Design the removable back cover of a robot's torso. Heights are from the floor, y backward from the side seams.

The styled outside is 308 mm wide at the waist (476), 422 at 830 and 276 at the collar (960), and 136 to 146 deep. The collar's edge rises 13° to the rear from 944.

It meets:
- steel plates at y = 107, with M4 threads at (±88, 497) and (±134, 800);
- the front cover, 3 mm thick, whose edge has an inside rebate 1.3 mm below the skin and 3.2 mm deep;
- the base's rear cover below, whose top edge lies at 473.9 at the seams and rises 0.75° to the rear;
- a cloth waistcoat, which lies over the back and its screws, and lifts off when its tabs are opened;
- arm shafts, 16 mm across, leaving at the seams at height 840;
- a stop button with a 40 mm head at (0, 774), already fitted when the cover goes on.

Visitors lean on it; staff take it off for repairs. 1,000 a year.

A double-curved shell with built-in fixings, needed 1,000 times a year, pays for a mould. ABS is tough enough for leaning visitors, and the wall is 3 mm.

The whole piece is laid out to leave the mould straight backward. The four screws sit in 13 mm wells that run from the skin down to the plates. Each has a 2.5 mm floor, so short M4 screws do, and once the waistcoat is lifted off, the cover comes off from behind with one key.

The button's hole is 42 mm, since the cover has to pass over the 40 mm head. The arm shafts get half-round notches of 22 mm diameter in the seam edges. Being open at the edge, these need no slide.

Along each side seam, up to the arm, a tongue reaches about 3 mm into the front cover's rebate. It is a little over 1 mm thick. It keeps the two skins level and hides the 0.4 mm gap between them.

CAD program (FreeCAD, mm):

```python
"""Torso rear."""

import math
import FreeCAD as App
import Part
from FreeCAD import Vector

SHOULDER_Z = 840
BODY_WALL = 3
DRAFT = 1.5
EDGE_DRAFT = 0.75
SEAM = 0.2
PAST = 3
LAP = 3
BODY_ROWS = [
    (0, 223, 229, 14, 0.25, 16, 0, 230, 2.7),
    (120, 220, 227, 14, 0.24, 20, 0, 228, 2.7),
    (200, 216, 223, 13, 0.23, 27, 0, 222, 2.8),
    (260, 209, 215, 10, 0.19, 36, 0, 211, 2.8),
    (305, 197, 198, 8, 0.14, 35, 0, 194, 2.9),
    (350, 180, 167, 6, 0.09, 21, 0, 167, 3),
    (400, 162, 145, 4.6, 0.06, 5, 0, 144, 3.1),
    (460, 153, 138, 3.9, 0.05, 0, 0, 136, 3.2),
    (560, 166, 140, 3.7, 0.04, 0, 0, 137, 3.2),
    (660, 183, 144, 3.6, 0.03, 0, 0, 140, 3.2),
    (760, 203, 148, 3.6, 0.02, 0, 0.02, 144, 3.1),
    (830, 211, 148, 3.6, 0.01, 0, 0.08, 146, 3),
    (880, 210, 146, 3.1, 0, 0, 0.18, 145, 2.8),
    (904, 197, 144, 2.6, 0, 0, 0.26, 143, 2.5),
    (922, 167, 141, 2.2, 0, 0, 0.32, 141, 2.2),
    (938, 144, 139, 2, 0, 0, 0.35, 139, 2),
    (960, 138, 137, 2, 0, 0, 0.35, 137, 2),
    (1030, 136, 135, 2, 0, 0, 0.35, 135, 2),
]
WAIST_Z = 476
COLLAR_Z = 944
COLLAR_RISE = 13
TORSO_SPAN = (WAIST_Z, 980)
WELL_D = 13
WELL_BORE = 9
WELL_FLOOR = 2.5
BOSS_DRAFT = 0.55
POST = 20
POST_Y = 95
RAIL_T = 2
RAIL_Y = POST_Y + POST / 2 + RAIL_T
TORSO_FIX = (100, 497)
CHEST_FIX = (150, 800)
TORSO_REAR_FIX = (88, TORSO_FIX[1])
BACK_FIX = (134, CHEST_FIX[1])
COLLAR_D = 16
STOP_Y = 138
STOP_Z = 774
STOP_WAY = 42


def slope(degrees):
    return math.tan(math.radians(degrees))


def blend(rows, step):
    """Rows at even steps, on curves that pass through the given ones and never overshoot them."""
    gaps = [math.hypot(b[0] - a[0], max(abs(v - u) for u, v in zip(a[1:], b[1:]))) for a, b in zip(rows, rows[1:])]
    rates = [[(v - u) / h for u, v in zip(a, b)] for a, b, h in zip(rows, rows[1:], gaps)]
    slopes = [rates[0], *([2 * p * q / (p + q) if p * q > 0 else 0 for p, q in zip(a, b)] for a, b in zip(rates, rates[1:])), rates[-1]]
    out, count = [], round(sum(gaps) / step)
    for i in range(count + 1):
        s, k = i * sum(gaps) / count, 0
        while k < len(gaps) - 1 and s > gaps[k]:
            s, k = s - gaps[k], k + 1
        t, h = s / gaps[k], gaps[k]
        out.append([(1 + 2 * t) * (1 - t) ** 2 * a + t * (1 - t) ** 2 * h * p + t * t * (3 - 2 * t) * b + t * t * (t - 1) * h * q
                    for a, b, p, q in zip(rows[k], rows[k + 1], slopes[k], slopes[k + 1])])
    return out


def arch(fullness, count):
    """Half a unit superellipse from (1, 0) over (0, 1) to (-1, 0), with its points crowded at the corners."""
    crowd, quarter = 0.8 * (1 - 2 / fullness), []
    for k in range(count + 1):
        s = 2 * k / count - 1
        turn = math.pi / 4 * (1 + s - crowd * math.sin(math.pi * s) / math.pi)
        c, n = abs(math.cos(turn)), abs(math.sin(turn))
        reach = (c ** fullness + n ** fullness) ** (-1 / fullness)
        quarter.append((c * reach, n * reach))
    return quarter + [(-u, v) for u, v in quarter[-2::-1]]


def inward(rings, inset):
    """The rings moved into the body, square to its surface."""
    count, last, moved = len(rings[0]), len(rings) - 1, []
    middle = rings[last // 2]
    centre = sum(middle, Vector()) * (1 / count)
    sense = (middle[2] - middle[0]).cross(rings[last // 2 + 1][1] - middle[1]).dot(middle[1] - centre)
    for i, ring in enumerate(rings):
        moved.append([])
        for j, point in enumerate(ring):
            across = ring[min(j + 1, count - 1)] - ring[max(j - 1, 0)]
            normal = across.cross(rings[min(i + 1, last)][j] - rings[max(i - 1, 0)][j]).normalize() * math.copysign(1, sense)
            moved[-1].append(point - normal * inset)
    return moved


def spline(points, **options):
    curve = Part.BSplineCurve()
    curve.interpolate(Points=points, **options)
    return curve.toShape()


def lofted(rings, inset=0):
    """A smooth solid through open rings of points, each shut by a straight line."""
    moved = inward(rings, inset)
    for end in (0, -1):
        ring = rings[end]
        square = (ring[len(ring) // 3] - ring[0]).cross(ring[2 * len(ring) // 3] - ring[0]).normalize()
        level = sum(p.dot(square) for p in moved[end]) / len(ring)
        moved[end] = [p + square * (level - p.dot(square)) for p in moved[end]]
    wires = []
    for ring in moved:
        curve = spline(ring, Parameters=[float(k) for k in range(len(ring))])
        wires.append(Part.Wire([curve, Part.makeLine(ring[-1], ring[0])]))
    return Part.makeLoft(wires, True, False, False, 8)


def body_ring(row):
    """One section of the rear of base and torso."""
    z, half, *_, rear, rear_full = row
    ring = []
    for u, v in arch(rear_full, 12):
        depth = (rear + PAST) * v - PAST
        ring.append(Vector(u * (half - slope(DRAFT) * rear * v), depth, z))
    return ring


def body_rings():
    return [body_ring(row) for row in blend(BODY_ROWS, 18)]


def body(inset, low, high):
    """The rear half of base and torso, inset from the skin, from below low to above high."""
    return lofted([ring for ring in body_rings() if low - 30 < ring[0].z < high + 30], inset)


def both(points):
    """Places on both sides of the middle."""
    return [(side * p[0], *p[1:]) for p in points for side in (1, -1)]


def shifted(points, by):
    """An open line of corners moved to its left."""
    ways = [(b - a).normalize() for a, b in zip(points, points[1:])]
    out = []
    for point, a, b in zip(points, [ways[0], *ways], [*ways, ways[-1]]):
        mitre = (a + b) * (1 / (1 + a.dot(b)))
        out.append(point + Vector(-mitre.y, mitre.x, 0) * by)
    return out


def peg(at, way, d, length):
    """A drafted cylinder that grows along way."""
    return Part.makeCone(d / 2, d / 2 + length * slope(BOSS_DRAFT), length, at, way)


def bore(at, way, d, length, start=-1):
    return Part.makeCylinder(d / 2, length - start, at + way * start, way)


def wells(places, way, length=80):
    """Screw wells, from their seats out through the wall."""
    return [peg(at, way, WELL_D, length) for at in places]


def well_bores(places, way, hole, length=82):
    tools = []
    for at in places:
        tools.append(bore(at, way, hole, WELL_FLOOR))
        tools.append(Part.makeCone(WELL_BORE / 2, WELL_BORE / 2 + length * slope(BOSS_DRAFT), length - WELL_FLOOR, at + way * WELL_FLOOR, way))
    return tools


def at_y(points, y):
    return [Vector(x, y, z) for x, z in both(points)]


REAR = Vector(0, 1, 0)
LEFT = Vector(1, 0, 0)
WAIST_GAP = 2.1  # half the gap to the cover below, at the side seams; the draft of both edges narrows the gap to about 0.6 at the back
TORSO_WELLS = at_y([TORSO_REAR_FIX, BACK_FIX], RAIL_Y)


def band(low, low_rise, high, high_rise, reach=260):
    """What lies behind the seam between two edges that rise by so many degrees away from it."""
    corners = [(SEAM, low), (reach, low + reach * slope(low_rise)), (reach, high + reach * slope(high_rise)), (SEAM, high)]
    points = [Vector(-reach, y, z) for y, z in corners]
    return Part.Face(Part.makePolygon(points + points[:1])).extrude(Vector(2 * reach, 0, 0))


def seam_line(low, high):
    """The left side seam of base and torso between two heights, as points (x, z)."""
    return [Vector(ring[0].x - PAST * slope(DRAFT), ring[0].z, 0) for ring in body_rings() if low < ring[0].z < high]


TORSO_SEAM = seam_line(WAIST_Z + 4, SHOULDER_Z - COLLAR_D)


def seam_strips(line, *sections):
    """A strip along each side seam, through sections (y, outer depth, inner depth, run past the line's ends)."""
    wires = []
    for y, *depths, past in sections:
        ends = [line[a] + (line[a] - line[b]).normalize() * past for a, b in ((0, 1), (-1, -2))]
        outer, inner = [[Vector(p.x, y, p.y) for p in shifted([ends[0], *line[1:-1], ends[1]], depth)] for depth in depths]
        wires.append(Part.Wire([spline(outer), Part.makeLine(outer[-1], inner[-1]), spline(inner), Part.makeLine(inner[0], outer[0])]))
    left = Part.makeLoft(wires, True, True)
    return [left, left.mirror(Vector(0, 0, 0), Vector(1, 0, 0))]


def tongues(line, wall):
    return seam_strips(line, (1, wall / 2 - 0.05, wall - 0.1, 0.2), (-LAP, wall / 2 + 0.1, wall - 0.2, 0))


def shaft_notch():
    return bore(Vector(0, 0, SHOULDER_Z), LEFT, COLLAR_D + 6, 260, -260)


part = body(0, *TORSO_SPAN).common(band(WAIST_Z + WAIST_GAP, -EDGE_DRAFT, COLLAR_Z, COLLAR_RISE))
part = part.cut(body(BODY_WALL, *TORSO_SPAN).cut(wells(TORSO_WELLS, REAR)))
part = part.cut([*well_bores(TORSO_WELLS, REAR, 4.5), shaft_notch(), bore(Vector(0, STOP_Y, STOP_Z), REAR, STOP_WAY, 20)])
part = part.fuse(tongues(TORSO_SEAM, BODY_WALL))

result = part.removeSplitter()
Part.show(result)
```
